- Holds a fine mesh over a drain in the tray of a pool cleaning robot, so that water runs out when the robot is lifted and sand stays in.
- Datum: centre of a recess in the tray's floor, 64.3 x 19.8 mm with 2 mm corners, 0.6 mm deep. The tray is ASA.
- In the recess are five windows, 9.6 x 12 mm, in a row at 11.6 mm pitch.
- The mesh is polyester, 60 x 16 x 0.3 mm, and lies on the recess floor.
- Load: up to 0.1 m of water above it, about 1 N, pressing down.
- Chlorinated water. No grit may pass round the mesh's edge.
- 120,000 a year.

The mesh's edge must be shut in all round, and the frame never has to come out again, so I weld it to the tray. That settles the material: ASA, like the tray. It is a moulded plate of 64 x 19.5 x 2 mm, which drops into the recess with 0.15 mm a side.

A rebate of 60.3 x 16.3 mm in the underside is 0.2 mm deep. At 0.3 mm, the mesh's own thickness, the frame would only touch the cloth when its rim meets the tray, and wouldn't pinch it; the shallower rebate squeezes the cloth by up to 0.1 mm. The rim left for the weld is 1.6 mm wide along the sides and 1.85 mm at the ends. A flat rim would melt erratically, and an ultrasonic weld that closes all round needs a ridge that melts first: one 0.3 mm high and 0.6 mm wide runs along the middle of the rim. Its section of 0.1 mm2 spreads under the rim to a film of about 0.06 mm at most, so the cloth stays squeezed by about 0.04 mm or more.

Five windows repeat the tray's, with 2 mm bars between them, so the bars cover no open area. The mesh overlaps the windows by 2 mm all round. Water presses it down onto the tray, so the bars carry almost nothing. The mould parts at the welding face and needs no slides.

CAD program (CadQuery, mm):

```python
"""Drain frame."""

import cadquery as cq

DRAFT = 1
DRAIN_WINDOW = (9.6, 12)
DRAIN_WINDOWS = 5
DRAIN_PITCH = 11.6
SCREEN = (60, 16)
SCREEN_FRAME = (64, 19.5, 2)
MESH_T = 0.3
PINCH = 0.1  # the rebate is shallower than the mesh by this much
RIDGE_W, RIDGE_H = 0.6, 0.3


def drafted(outline, z0, z1, angle=DRAFT):
    """The outline at height z0, drawn out to z1; it narrows on the way by the draft angle."""
    return cq.Workplane("XY", origin=(0, 0, z0)).placeSketch(outline).extrude(z1 - z0, taper=angle)


def oblong(width, length, radius):
    return cq.Sketch().rect(width, length).vertices().fillet(radius)


def drain_windows(z0, z1):
    window = drafted(oblong(*DRAIN_WINDOW, 1), z0, z1).val()
    return (
        cq.Workplane("XY")
        .rarray(DRAIN_PITCH, 1, DRAIN_WINDOWS, 1)
        .eachpoint(lambda loc: window.moved(loc))
    )


def weld_ridge():
    """The ridge along the middle of the rim; it melts first, and starts the weld all round."""
    length, width = ((frame + mesh + 0.3) / 2 for frame, mesh in zip(SCREEN_FRAME, SCREEN))
    return (
        drafted(oblong(length + RIDGE_W, width + RIDGE_W, 1.8), 0, -RIDGE_H, 0)
        .cut(drafted(oblong(length - RIDGE_W, width - RIDGE_W, 1.2), 0, -RIDGE_H, 0))
        .faces("<Z")
        .edges()
        .chamfer(RIDGE_H - 0.02)
    )


def make_drain_frame():
    """Welded into the tray's floor, it pinches the mesh in its rebate."""
    length, width, thick = SCREEN_FRAME
    return (
        drafted(oblong(length, width, 2), 0, thick)
        .cut(drafted(oblong(SCREEN[0] + 0.3, SCREEN[1] + 0.3, 1), 0, MESH_T - PINCH))
        .cut(drain_windows(thick, MESH_T - PINCH))
        .union(weld_ridge())
    )


result = make_drain_frame()
```
